A shielded RJ45 jack on a servo motor's encoder housing needs a surround that protects the plug and carries the cable's screen to the housing. Heights are taken from a flat pad, 22 mm wide, with a 17.5 mm hole through a wall about 5 mm thick. The jack's round body, 15.1 mm across, reaches 11 mm below the pad; its collar, 17.2 x 16.2 x 1.5 mm with bulged sides and one rounder corner, must not turn. The plug's hood has the collar's outline and enters 8 mm above it. Splashes, plugging by hand and up to 100 °C are normal. The yearly number is 12,000.

The shell has thin walls, a shaped cavity and must conduct, which suits zinc die casting. Nickel plating keeps the contact surfaces from corroding.

- The cavity follows the collar's outline, so the collar cannot turn and the rounder corner lets the plug in one way only. The walls thin from 1.7 mm at the floor to 1.4 mm under a bevelled mouth.
- The floor is 2 mm thick and carries the collar. The rim stands 13 mm above the pad, which leaves 9.5 mm over the collar for the hood.
- Outside, the shell is at most 21 mm long and 20.4 mm wide, with the rib on one side, and stays on the pad.
- A round neck 5 mm long is turned and knurled to 17.58 mm for a press fit in the 17.5 mm hole. It needs no screws on a narrow pad, and it earths the shell. Splashes could pass along the knurl, and zinc slackens in a press fit at 100 °C, so the neck is set in a retaining compound good for that heat, which also seals it.
- The passage narrows from 15.7 to 15.4 mm with its draft, which is 0.3 mm more than the jack. The press fit can close the neck by up to 0.06 mm, the plating takes about 0.02 mm and the casting's tolerance is about ±0.05 mm, so at least 0.17 mm is left. A passage 0.2 mm narrower would have only 0.1 mm to spare as cast, and those three could use it up. The neck's wall is about 1 mm.

The model, in build123d:

```python
"""Signal socket."""

import functools
from math import radians, sin, tan
from build123d import *

CORE_DRAFT = 1.5
FIRM = 0.08
SOCKET_L, SOCKET_W, SOCKET_H, SOCKET_WALL = 21, 20, 13, 1.3
SOCKET_BULGE, SOCKET_BULGE_R, SOCKET_ROUND_R, SOCKET_MOUTH, SOCKET_RIB_D = 1.2, 25, 7, 0.6, 1.4
SOCKET_FLOOR, SOCKET_NECK_D, SOCKET_NECK_H, SOCKET_PORT_D = 2, 17.5, 5, 15.7  # the port narrows to 15.4, and the jack is 15.1 across


def rounded(corners, plane=Plane.XY):
    """A face through corners (x, y) or (x, y, radius)."""
    points, ends = [Vector(c[0], c[1]) for c in corners], []
    for k, (corner, here) in enumerate(zip(corners, points)):
        back, on = (points[k - 1] - here).normalized(), (points[(k + 1) % len(points)] - here).normalized()
        r = corner[2] if len(corner) > 2 else 0
        half = radians(back.get_angle(on) / 2)
        ends.append((here + back * (r / tan(half)), here + (back + on).normalized() * (r / sin(half) - r), here + on * (r / tan(half))) if r else (here,))
    with BuildSketch(plane) as face:
        with BuildLine():
            for this, following in zip(ends, ends[1:] + ends[:1]):
                if len(this) == 3:
                    ThreePointArc(*this)
                Line(this[-1], following[0])
        make_face()
    face = face.sketch.face()
    return face if face.normal_at().dot(plane.z_dir) > 0 else -face


def section(profile):
    """Half of a round piece's section, through corners (r, z), to revolve about z."""
    return rounded(profile, Plane.XZ)


def cone(d, start, end, draft=CORE_DRAFT, tip_r=0):
    """A boss or core pin that is d across at z = start and narrows toward z = end."""
    with BuildPart() as pin:
        revolve(section([(0, start), (d / 2, start), (d / 2 - abs(end - start) * tan(radians(draft)), end, tip_r), (0, end)]), Axis.Z)
    return pin.part


SOCKET_NECK = [((SOCKET_NECK_D + FIRM) / 2 - 0.3, -SOCKET_NECK_H), ((SOCKET_NECK_D + FIRM) / 2, 0.3 - SOCKET_NECK_H), ((SOCKET_NECK_D + FIRM) / 2, 0)]  # over the knurl, which is not drawn


def socket_outline(inset, z, square_r):
    """Four bulged sides; one corner is round, and keys the plug."""
    x, y, side_r = SOCKET_L / 2 - inset, SOCKET_W / 2 - inset, SOCKET_BULGE_R - 4 * inset
    u, v = x - SOCKET_BULGE, y - SOCKET_BULGE
    return rounded([(u, -v, square_r), (x, 0, side_r), (u, v, SOCKET_ROUND_R - inset), (0, y, side_r), (-u, v, square_r), (-x, 0, side_r), (-u, -v, square_r), (0, -y, side_r)], Plane.XY.offset(z))


@functools.cache
def signal_socket_casting():
    with BuildPart() as shell:
        extrude(socket_outline(-0.25, -0.3, 1.5), SOCKET_H + 0.3, taper=1)
        with Locations((0, 0.3 - SOCKET_W / 2)):
            add(cone(SOCKET_RIB_D, -0.3, SOCKET_H, 1))
        levels = ((SOCKET_WALL - SOCKET_MOUTH, SOCKET_H), (SOCKET_WALL, SOCKET_H - 2 * SOCKET_MOUTH), (SOCKET_WALL + 0.2, SOCKET_FLOOR))
        loft([socket_outline(inset, z, 3.3 - inset) for inset, z in levels], ruled=True, mode=Mode.SUBTRACT)
        add(cone(SOCKET_NECK_D + 0.9, -0.3, -SOCKET_NECK_H, 1))
        add(cone(SOCKET_PORT_D, SOCKET_FLOOR, -SOCKET_NECK_H, 1.2), mode=Mode.SUBTRACT)
    return shell.part


with BuildPart() as socket:
    add(signal_socket_casting())
    revolve(section([*SOCKET_NECK, (20, 0), (20, -SOCKET_NECK_H)]), Axis.Z, mode=Mode.SUBTRACT)

result = socket.part
```
